This plate closes the top of a laser engraver's vertical column, 190 mm wide, and holds the upper end of its ball screw, whose axis lies on the centre line, 35 mm from the column's back. From the same back and centre line, the column's base is 30 mm deep with M6 threads at ±54 and ±78 mm, 15 mm in; two M5 buffer posts hang below at ±25 mm, 65.5 mm in, and a front cover lies 76 mm in, with M4 screws at ±70 mm. The bearing pair is 28 mm in diameter and 16 mm wide, with 0.5 mm of shims, and is clamped by a motor mount with M5 screws at ±20 and ±12 mm about the axis; the drive can press the slide against the buffers with 2 kN, and 30 plates are needed a year.

One plate has to locate the bearing, carry the motor mount and take the buffers' push. Milled from 6061-T6, it is 190 x 76 x 25 mm, so it covers the column and reaches the front cover.

The 28 mm seat is 16.46 mm deep, which leaves the shimmed pair 0.04 mm proud for the mount to clamp. Below it 8.5 mm of metal remains as a shoulder, with a 23 mm hole for the screw.

When the slide meets the buffers, the screw pulls down and the buffers push up, 30.5 mm apart: 2,000 x 30.5 = 61,000 N mm. Across the bearing bore the plate has (190 - 28) x 25² / 6 = 16,900 mm³, so the stress is under 4 MPa.

The heads of the four M6 screws are sunk 12 mm. The mount's threads enter from above and the buffers' from below, all blind.

The part in FreeCAD (millimetres):

```python
"""Z top plate. The column's back is y = -50, its front looks along -y, and x = 0 is its centre line."""

import FreeCAD as App
import Part
from FreeCAD import Vector

Z_GUIDE_BLOCK = (34, 61.4, 28)
Z_DRIVE_BEARING = (28, 16)
Z_DRIVE_SHOULDER = 23
NIP = 0.04
SHIM = 0.5  # DIN 988 shim rings under each fixed pair, picked at assembly to suit its width, so that it stands out by NIP
Z_STOP_X = 25
NECK_FRONT = -25
OFFSET_T = 25
Z_BACK = NECK_FRONT - OFFSET_T
Z_W = 190
Z_BASE_T = 30
Z_FACE = Z_BACK - Z_BASE_T
Z_SCREW_Y = Z_BACK - 35
Z_FRONT = Z_BACK - 76
Z_TOP_T = 25
Z_END_BOLTS = [(x, Z_BACK - Z_BASE_T / 2) for x in (-78, -54, 54, 78)]
Z_COVER_X = 70
MOUNT_BOLTS = [(x, y) for x in (-20, 20) for y in (-12, 12)]
SLIDE_T = 25
SLIDE_CHANNEL = (198, 10)
SLIDE_BACK = Z_FACE - Z_GUIDE_BLOCK[2]
Z_STOPS = [(s * Z_STOP_X, SLIDE_BACK - (SLIDE_T - SLIDE_CHANNEL[1]) / 2) for s in (-1, 1)]
PITCH = {3: 0.5, 4: 0.7, 5: 0.8, 6: 1, 8: 1.25, 10: 1.5, 12: 1.75, 16: 2, 20: 2.5}
CLEAR = {3: 3.4, 4: 4.5, 5: 5.5, 6: 6.6, 8: 9, 10: 11, 12: 13.5, 16: 17.5, 20: 22}
SINK = {3: 6.5, 4: 8, 5: 10, 6: 11, 8: 14.5, 10: 18}
WAYS = {"+X": (1, 0, 0), "-X": (-1, 0, 0), "+Y": (0, 1, 0), "-Y": (0, -1, 0), "+Z": (0, 0, 1), "-Z": (0, 0, -1)}


def on(way, level, points=((0, 0),)):
    """Places on the face that looks this way, each with the direction into the part; the points give the two other coordinates, in x, y, z order."""
    k = "XYZ".index(way[1])
    inward = Vector(*WAYS[way]) * -1
    return [(Vector(*p[:k], level, *p[k:]), inward) for p in points]


def holes(shape, places, d, depth):
    return shape.cut([Part.makeCylinder(d / 2, depth, point, inward) for point, inward in places])


def tapped(shape, places, m, depth):
    """Blind threads over their deeper core holes."""
    shape = holes(shape, places, round(m - PITCH[m] + 0.01, 1), depth + 2 * PITCH[m])
    return holes(shape, places, m, depth)


def counterbored(shape, places, m, depth, sink):
    shape = holes(shape, places, CLEAR[m], depth)
    return holes(shape, places, SINK[m], sink)


def seat(shape, places, d, depth):
    """A fitted bore with its lead-in."""
    shape = holes(shape, places, d, depth)
    return shape.cut([Part.makeCone(d / 2 + 0.5, d / 2 - 0.5, 1, point, inward) for point, inward in places])


def z_end_plate(t):
    """Its outer face is z = 0."""
    shape = Part.makeBox(Z_W, Z_BACK - Z_FRONT, t, Vector(-Z_W / 2, Z_FRONT, -t))
    shape = counterbored(shape, on("+Z", 0, Z_END_BOLTS), 6, t, t - 13)
    return tapped(shape, on("-Y", Z_FRONT, [(s * Z_COVER_X, -t / 2) for s in (-1, 1)]), 4, 9)


plate = z_end_plate(Z_TOP_T)
plate = holes(plate, on("+Z", 0, [(0, Z_SCREW_Y)]), Z_DRIVE_SHOULDER, Z_TOP_T)
plate = seat(plate, on("+Z", 0, [(0, Z_SCREW_Y)]), Z_DRIVE_BEARING[0], Z_DRIVE_BEARING[1] + SHIM - NIP)
plate = tapped(plate, on("+Z", 0, [(x, Z_SCREW_Y + y) for x, y in MOUNT_BOLTS]), 5, 13)
plate = tapped(plate, on("-Z", -Z_TOP_T, Z_STOPS), 5, 11)

result = plate
Part.show(result)
```
